Cable plugs and a belt drive sit inside a robot's elbow, behind a service hatch. This part closes the hatch, and the arm's cable conduit enters through it.

Measure u forward from the elbow axis and v up from the hatch's middle line.
- Hatch opening: u = 128 to 270, 72 mm high, corners R14.
- Flat seat round it: from u = 114, where it is 98 mm high, to u = 283, where it is 86 mm high.
- M4 threads, 8 mm deep, at (122, ±42), (200, ±40) and (276, ±36).
- The conduit's gland has an M32 × 1.5 male thread 11 mm long and a Ø35.5 collar. Its axis is square to the seat at (238, 2), and its collar must sit 40 mm off the seat.
- The conduit can pull with 250 N in any direction.
- Splash-tight; liquid sealant closes the seat. Eleven cables and tubes pass through, in a bundle up to 23 mm across.
- Yearly need: 300.

A flat lid with a tall threaded spout would waste most of a milled block and need a joint if built from sheet. Cast in A356, lid and spout are one piece with nothing to leak between them. The port is cast solid and bored afterwards, which saves a core.

The plate is 4 mm thick and follows the seat's tapering outline. Six countersunk M4 screws lie flush round the edge.

The port is 42 mm across at its mouth and flares toward the plate, which helps the pattern draw and strengthens the root. Its 30.5 mm bore clears the 23 mm bundle. The M32 thread is 14 mm deep for an 11 mm stub, so the gland's collar seats before the thread runs out. A 250 N side pull at the gland's outer end, about 75 mm off the seat, gives 19 N m, or roughly 4 MPa in the plain tube.

CAD program (CadQuery, mm):

```python
"""Elbow cover. It lies on the seat at z = 0, with z outward; x = -u and y = -v."""

import cadquery as cq

ELBOW_OFFSET = 20
TAP_DRILL = 30.5
CLEAR = 4.5
SUNK_HEAD = 2.24  # ISO 10642, times the thread
CONDUIT_THREAD = 32
CONDUIT_STUB = 11


def both_sides(spots):
    """The spots and their mirror images in the face's x axis."""
    return [*spots, *((u, -v) for u, v in spots if v)]


HATCH = [(-114, 49), (-283, 43)]  # x and half height of the side cover, about its middle line
HATCH_Z, HATCH_FACE, HATCH_CORNER, HATCH_COVER = 18, 57, 8, 4
HATCH_SPOTS = both_sides([(-122, 42), (-200, 40), (-276, 36)])
PORT_X, PORT_D, PORT_END = -238, 42, 97
PORT_SPOT = (PORT_X, HATCH_Z - ELBOW_OFFSET)


def hatch_outline():
    (x0, h0), (x1, h1) = HATCH
    return (
        cq.Sketch()
        .polygon([(x0, -h0), (x0, h0), (x1, h1), (x1, -h1), (x0, -h0)])
        .vertices()
        .fillet(HATCH_CORNER)
    )


def turned(profile):
    """The solid that a profile of (radius, z) sweeps about the port's axis."""
    return (
        cq.Workplane("XZ", origin=(*PORT_SPOT, 0))
        .polyline(profile)
        .close()
        .revolve(360, (0, 0, 0), (0, 1, 0))
    )


r, high = PORT_D / 2, PORT_END - HATCH_FACE

plate = (
    cq.Workplane("XY")
    .placeSketch(hatch_outline())
    .extrude(HATCH_COVER, taper=8)
    .faces(">Z")
    .workplane(origin=(0, 0, 0))
    .pushPoints(HATCH_SPOTS)
    .cskHole(CLEAR, 4 * SUNK_HEAD, 90)
)

port = turned([(0, 0), (r + 4, 0), (r + 4, HATCH_COVER), (r + 1, HATCH_COVER + 3), (r, high), (0, high)])

core, thread = TAP_DRILL / 2, CONDUIT_THREAD / 2
mouth = core + 1
thread_end = high - CONDUIT_STUB - 3
port_bore = turned(
    [
        (0, -1),
        (core, -1),
        (core, thread_end),
        (thread, thread_end),
        (thread, high - (mouth - thread)),
        (mouth, high),
        (mouth, high + 1),
        (0, high + 1),
    ]
)

result = plate.union(port).cut(port_bore)
```
